A robot's wrist swings in a fork on two stub shafts. This is the one on the cable side, and the wrist's cables pass through it.

Levels count outward from the wrist's side face.

- Wrist: a recess Ø50 H7, 5 mm deep, with six M3 threads on a 42 mm circle.
- Fork: its inner face is at 2.5 mm; nothing outside Ø51 may reach it.
- Bearing: 35 × 55 × 10 mm, from 4 to 14 mm, its inner ring tight on this part.
- Encoder ring: bore 35.04 mm, to slide onto this part. Its hub stands on the bearing's inner ring, and its inner flange lies 7.1 mm beyond the bearing. Three M3 screws on a 29 mm circle pull it down and must clamp the bearing through it.
- Cable liner: Ø22 outside, pressed in. It runs right through and ends at -5.5 mm, inside the wrist.
- Loads: 300 N radial and 300 N endwise.
- 200 pieces a year.

Turning suits the part, as journal, flange and bore must be concentric and can be cut in one chucking. I use 42CrMo4, which holds a tight bearing seat and small threads well, and blacken it.

Strength is no issue. With 300 N about 9 mm out, the 35 mm journal with its 22 mm bore sees under 1 MPa. The bore can therefore be as wide as the liner wants, and it opens to 26 mm at the wrist end. Cables don't chafe on that edge, as the liner runs 0.5 mm past it.

The flange fills the recess, Ø50 × 5 mm. Its six M3 heads are sunk 3 mm, flush with the wrist's face. Left standing on the flange, they would still pass inside the fork's Ø51 opening, but only 1 mm from the bearing. A 39 mm shoulder, 4 mm high, sets the bearing.

The journal measures 35.01 mm. It ends 6.7 mm beyond the bearing, 0.4 mm short of the encoder ring's flange, so the three screws press the ring's hub on the bearing and not on the shaft's end.

The part in CadQuery (millimetres):

```python
"""Wrist trunnion."""

import math
import cadquery as cq

PLAY = 0.04  # on the diameter of a spigot, taken off the shaft
RING_TIGHT = 0.01
LEAD_IN = 0.5
PITCH = {2.5: 0.45, 3: 0.5, 4: 0.7, 5: 0.8, 6: 1.0, 8: 1.0}  # by thread diameter; M8 is the fine thread
CLEARANCE = {2.5: 2.9, 3: 3.4, 4: 4.5, 5: 5.5, 6: 6.6}
COUNTERBORE = {2.5: 5, 3: 6, 4: 8, 5: 10, 6: 12}
DRILL_POINT = 140

ARM_BEARING_BORE, ARM_BEARING_WIDTH = 35, 10  # 6907-2RS C3
SCALE_H = 9.5
SCALE_T = 2.4
SCALE_CIRCLE = 14.5
SCALE_NIP = 0.4
TRUNNION_BORE_R = 11
WRIST_TRUNNION_R, WRIST_TRUNNION_T, WRIST_TRUNNION_CIRCLE, WRIST_TRUNNION_COLLAR = 25, 5, 21, 4
COLLAR_SHOULDER_R = 19.5


def tan(degrees):
    return math.tan(math.radians(degrees))


def thread_hole(size, engaged):
    """A tapped hole for a screw that enters it so far."""
    thread_depth = round(engaged + 1.5 * PITCH[size] + 0.3, 1)
    depth = round(thread_depth + 1.5 * PITCH[size] + 0.5, 1)
    r = (size - PITCH[size]) / 2
    section = [
        (0, 0),
        (size / 2, 0),
        (size / 2, -thread_depth),
        (r, -thread_depth),
        (r, -depth),
        (0, -depth - r / tan(DRILL_POINT / 2)),
    ]
    return cq.Workplane("XZ").polyline(section).close().revolve(360, (0, 0, 0), (0, 1, 0))


def trunnion_profile(radius, thickness, collar, bore, end):
    """A flanged stub shaft for a 6907 bearing; its flange's outer face is level 0."""
    flange, shaft = radius - PLAY / 2, (ARM_BEARING_BORE + RING_TIGHT) / 2
    return [
        (flange - LEAD_IN, -thickness),
        (flange, LEAD_IN - thickness),
        (flange, 0),
        (COLLAR_SHOULDER_R, 0),
        (COLLAR_SHOULDER_R, collar),
        (shaft, collar),
        (shaft, end - LEAD_IN),
        (shaft - LEAD_IN, end),
        (bore + LEAD_IN, end),
        (bore, end - LEAD_IN),
        (bore, 2 - thickness),
        (bore + 2, -thickness),
    ]


SCREW_SIZE, SCREW_LENGTH = 3, 8
SCALE_GRIP = SCALE_T + SCALE_NIP
WRIST_SCREW_LEVEL = -3  # that the heads bear on
TRUNNION_END = SCALE_H - SCALE_GRIP  # beyond the bearing
END = WRIST_TRUNNION_COLLAR + ARM_BEARING_WIDTH + TRUNNION_END
WRIST_TRUNNION = trunnion_profile(WRIST_TRUNNION_R, WRIST_TRUNNION_T, WRIST_TRUNNION_COLLAR, TRUNNION_BORE_R, END)

trunnion = cq.Workplane("XZ").polyline(WRIST_TRUNNION).close().revolve(360, (0, 0, 0), (0, 1, 0))

# threads for the scale's screws
tapped = thread_hole(SCREW_SIZE, SCREW_LENGTH - SCALE_GRIP).val()
trunnion = trunnion.cut(
    cq.Workplane("XY", origin=(0, 0, END))
    .polarArray(SCALE_CIRCLE, 0, 360, 3)
    .eachpoint(lambda place: tapped.moved(place), useLocalCoordinates=True)
)

# flange screws, with their heads sunk through the collar
trunnion = (
    trunnion.copyWorkplane(cq.Workplane("XY", origin=(0, 0, WRIST_TRUNNION_COLLAR)))
    .polarArray(WRIST_TRUNNION_CIRCLE, 30, 360, 6)
    .cboreHole(CLEARANCE[SCREW_SIZE], COUNTERBORE[SCREW_SIZE], WRIST_TRUNNION_COLLAR - WRIST_SCREW_LEVEL)
)

result = trunnion
```
